Two of these hold up the rear of a tabletop digger kit, one near each side edge. The base is a 2.5 mm sheet whose underside must stand 5 mm above the table, because a pivot's nut and screw end hang 4.3 mm beneath it. Measured from the middle of the sole, the base offers two slots, 8 mm long and 2.75 mm wide, centred 7.5 mm to either side. When the loaded kit is about to tip, one foot carries most of its 3 N weight. The table may be wet. 40,000 are needed a year.

The foot sets a height and little else, so it is a strip of 2.5 mm plywood standing on edge, laser cut. Its height is then a cut dimension, 5 mm, and doesn't depend on the sheet's thickness. It leaves 0.7 mm under the screw end.

Two 8 mm tabs rise 2.5 mm from the top edge and end flush with the upper face of the base. Having two of them, 15 mm apart, keeps the foot from turning while the glue sets. Their corners are eased by 0.5 mm to find the slots.

The body is 30 mm long. The lower corners are rounded to 2.5 mm, so the foot slides over a table without catching and still has 25 mm of flat sole. Under 3 N, strength decides nothing. Water does more harm: on a wet table a bare cut edge soaks it up, and the plies swell and may part. So all of the foot below the base, sole, ends and faces, is brushed with two coats of waterproof varnish; the cut edges drink much of the first. This is done once the glue has set, because the tabs and the top edge must be bare wood for the glue to hold. The varnish dries before the kit is stood on its feet.

The model, in CadQuery:

```python
"""Foot, drawn lying flat: y points up from the sole, and the origin is at the middle of the sole's length, on one face of the sheet."""

import cadquery as cq

PLY = 2.5  # basswood model plywood, within 0.2
LEAD = 0.5  # lead-in at the corners of the tabs
SHORT_TAB = 8
BASE_CORNER = 2.5
FOOT_H = 5  # varnished over this whole height, once glued to the base
FOOT_L = 30
FOOT_TAB_PITCH = 15


def row(pitch, count, y=0):
    """Evenly spaced places along x, about the middle."""
    return [((k - (count - 1) / 2) * pitch, y) for k in range(count)]


foot = (
    cq.Workplane("XY")
    .moveTo(0, FOOT_H / 2)
    .rect(FOOT_L, FOOT_H)
    .extrude(PLY)
    .edges("|Z and <Y")
    .fillet(BASE_CORNER)
    .pushPoints(row(FOOT_TAB_PITCH, 2, FOOT_H))
    .rect(SHORT_TAB, 2 * PLY)
    .extrude(PLY)
    .edges("|Z and >Y")
    .fillet(LEAD)
)

result = foot
```
